Four hundred of these are needed a year, one at the crank end of each push rod in a pallet truck's lift, where the rod presses with 27 kN. From the centre of a 24.96 mm crank pin, the rod's M20 × 1.5 stud begins 65 mm along the rod, and the rod's length must adjust by 5 mm either way and then lock with a nut 10 mm high. The crank's two cheeks stand 25 mm apart round the pin and turn 36.5° about it; a fixed lug between them comes within 22 mm of the pin's centre, and the joint is greasy, dusty and close to the floor.

The eye has to be slim at the pin and thick at the thread. I plasma cut it from 30 mm S355 and mill the head to 23 mm, which leaves 1 mm to each cheek. The tail stays 30 × 32 mm, so an M20 thread has at least 5 mm of steel round it.

The head is 36 mm across, 4 mm clear of the lug. The neck behind it is 24 mm high: 27 kN / (23 × 24) = 49 MPa. On the reamed 25 mm bore the pin presses with 27 kN / (25 × 23) = 47 MPa.

The eye is 90 mm long from the pin, so the stud enters 25 mm, and 20 to 30 mm over the adjustment. The thread is 32 mm deep. The flat end face seats the lock nut, and zinc plating protects the piece.

The part in build123d (millimetres):

```python
"""Heel eye. Screws onto the rod's stud and is locked by a jam nut; its head is thinned to swing between the crank's cheeks."""

import math
from build123d import *

HEEL_PIN_D = 25
HEEL_EYE_D, HEEL_EYE_T, HEEL_EYE_L, HEEL_HEAD_T, HEEL_NECK, HEEL_TAIL = 36, 30, 90, 23, (40, 24), (48, 32)  # neck and tail: from the pin, and height
ROD_THREAD = 20
ROD_TAP = 32
PORT_D = 13.16
PENDANT_THREAD = 24
PITCH = {3: 0.5, 4: 0.7, 5: 0.8, 6: 1, 8: 1.25, 10: 1.5, 12: 1, PORT_D: 1.337, 18: 1, 20: 1.5, 22: 1, PENDANT_THREAD: 1}  # coarse, and the fine threads of sensors, oil ports, push rods and panel devices
LEAD_IN = 0.5
UP = (Align.CENTER, Align.CENTER, Align.MIN)
CUT = Mode.SUBTRACT


def tan(angle):
    return math.tan(math.radians(angle))


def across(x):
    """The plane with y and z as its axes; it faces +x."""
    return Plane.YZ.offset(x)


def facing(y):
    """The plane with x and z as its axes; it faces -y."""
    return Plane.XZ.offset(-y)


def corner(before, at, after, radius):
    """Start, middle and end of the arc that rounds a corner."""
    a, b = (before - at).normalized(), (after - at).normalized()
    half = math.radians(a.get_angle(b)) / 2
    return at + a * (radius / math.tan(half)), at + (a + b).normalized() * (radius / math.sin(half) - radius), at + b * (radius / math.tan(half))


def joined(arcs):
    """The face inside a round of points and three-point arcs, with lines between them."""
    edges = []
    for this, following in zip(arcs, [*arcs[1:], arcs[0]]):
        if len(this) == 3:
            edges.append(Edge.make_three_point_arc(*this))
        if (following[0] - this[-1]).length > 1e-6:
            edges.append(Edge.make_line(this[-1], following[0]))
    face = Face(Wire(edges))
    return face if face.normal_at().Z > 0 else -face


def outline(points):
    """A polygon; a third number rounds that corner."""
    at = [Vector(*p[:2]) for p in points]
    return joined([corner(at[k - 1], at[k], at[(k + 1) % len(at)], p[2]) if len(p) > 2 else (at[k],) for k, p in enumerate(points)])


def holes(plane, points, d, depth, mode=CUT):
    """Holes from a plane along its normal; with Mode.ADD, round bosses."""
    with Locations(*[plane.location * Pos(*p) for p in points]):
        Cylinder(d / 2, depth, align=UP, mode=mode)


def boss(plane, d, height, points=((0, 0),)):
    holes(plane, points, d, height, Mode.ADD)


def pad(plane, w, h, height, r=0, centre=(0, 0), mode=Mode.ADD):
    """A rectangular pad or pocket from a plane along its normal."""
    shape = outline([(centre[0] + i * w / 2, centre[1] + j * h / 2, r)[:3 if r else 2] for i, j in ((-1, -1), (1, -1), (1, 1), (-1, 1))])
    extrude(plane * shape, height, mode=mode)


def turned(profile, plane=Plane.XY, mode=Mode.ADD):
    """Revolves (radius, height) points about a plane's normal."""
    revolve(plane.location * (Plane.XZ * outline(profile)), Axis(plane.origin, plane.z_dir), mode=mode)


def seats(plane, points, d, depth):
    """Reamed or bored holes right through, with a lead-in at each end."""
    r = d / 2
    for point in points:
        turned([(0, 0), (r + LEAD_IN, 0), (r, LEAD_IN), (r, depth - LEAD_IN), (r + LEAD_IN, depth), (0, depth)], Plane(plane.location * Pos(*point)), CUT)


def blind_taps(plane, points, d, depth):
    """Threads to a depth; the tap drill runs three pitches further."""
    core, floor = (d - PITCH[d]) / 2, depth + 3 * PITCH[d]
    for point in points:
        turned([(0, 0), (d / 2, 0), (d / 2, depth), (core, depth), (core, floor), (0, floor + core * tan(31))], Plane(plane.location * Pos(*point)), CUT)


def heel_eye_blank():
    (neck, neck_h), (tail, tail_h) = HEEL_NECK, HEEL_TAIL
    half = [(0, neck_h / 2), (neck, neck_h / 2), (tail, tail_h / 2), (HEEL_EYE_L, tail_h / 2)]
    with BuildPart() as part:
        extrude(across(-HEEL_EYE_T / 2) * outline(half + [(y, -z) for y, z in reversed(half)]), HEEL_EYE_T)
        boss(across(-HEEL_EYE_T / 2), HEEL_EYE_D, HEEL_EYE_T)
        fillet(part.edges().filter_by(Axis.X).filter_by_position(Axis.Y, 0, HEEL_EYE_D / 2), 5)
    return part.part


with BuildPart() as part:
    add(heel_eye_blank())
    for x in (-HEEL_EYE_T / 2, HEEL_HEAD_T / 2):
        pad(across(x), 2 * HEEL_TAIL[0], HEEL_EYE_D + 2, (HEEL_EYE_T - HEEL_HEAD_T) / 2, mode=CUT)
    seats(across(-HEEL_HEAD_T / 2), [(0, 0)], HEEL_PIN_D, HEEL_HEAD_T)
    blind_taps(facing(HEEL_EYE_L), [(0, 0)], ROD_THREAD, ROD_TAP)

result = part.part
```
